A boat's upright sensor pole is an aluminium tube, 35 mm outside and 30 mm inside, and each end needs a closure that also holds an instrument. At the top an antenna screws on with an M12 stud 16 mm long. At the bottom a camera hangs from the same size of stud, 1.8 kg with its centre about 200 mm away, which makes 14 N m when the boat slams at 4 g. Spray must stay out of the tube. With two ends to a pole and ten poles a year, we need 20.

Both ends have the same stud, so one part serves both. I turn it from 6061-T6, which can be welded to an aluminium tube and doesn't corrode against it.

A spigot of 29.6 mm goes 20 mm into the tube, with 0.2 mm of play all round, and keeps the plug straight while it is welded. The head is 35 mm across, flush with the tube, and 10 mm thick. The weld runs round the joint and seals it. The M12 thread goes right through all 30 mm, so the 16 mm studs never bottom, and the instrument's shoulder pulls up on the flat head. That face takes the camera's 14 N m, so the stud is loaded mainly in tension. The thread is open to the tube, which lets hot air out while the ends are welded shut, but spray could creep in along a dry stud. So I have both studs sealed as they go in. The camera's is stainless steel, and gets medium-strength thread locker all round, of a grade that cures on that metal; it fills the thread and seals it. The antenna's housing is ASA, a plastic that thread locker can crack, so its stud and shoulder are bedded in neutral-cure silicone instead. Whoever unscrews either one cleans the thread and seals it afresh. The whole shape is round, so a lathe makes it complete, thread included.

The part in FreeCAD (millimetres):

```python
"""Pole plug."""

import FreeCAD as App
import Part
from FreeCAD import Vector

POLE_D = 35
POLE_WALL = 2.5


def broken(outline, size=0.5):
    """A turned outline (radius, z), anticlockwise, with a lead-in chamfer on each square outside corner."""
    corners = [Vector(r, 0, z) for r, z in outline]
    points = []
    for before, here, after in zip(corners[-1:] + corners[:-1], corners, corners[1:] + corners[:1]):
        a, b = (here - before).normalize(), (after - here).normalize()
        if here.x > 0 and a.cross(b).y < -0.99:
            points += [here - a * size, here + b * size]
        else:
            points.append(here)
    return points


def turn(points):
    """Revolves an outline about z."""
    half = Part.Face(Part.makePolygon(points + points[:1]))
    return half.revolve(Vector(0, 0, 0), Vector(0, 0, 1), 360)


POLE_BORE = POLE_D - 2 * POLE_WALL
PLUG = broken([(0, -20), (POLE_BORE / 2 - 0.2, -20), (POLE_BORE / 2 - 0.2, 0), (POLE_D / 2, 0), (POLE_D / 2, 10), (0, 10)])

plug = turn(PLUG)
# M12, open to the tube until the studs are sealed in: the camera's with thread locker, the antenna's with silicone
plug = plug.cut(Part.makeCylinder(12 / 2, 400, Vector(0, 0, -200)))

result = plug
Part.show(result)
```
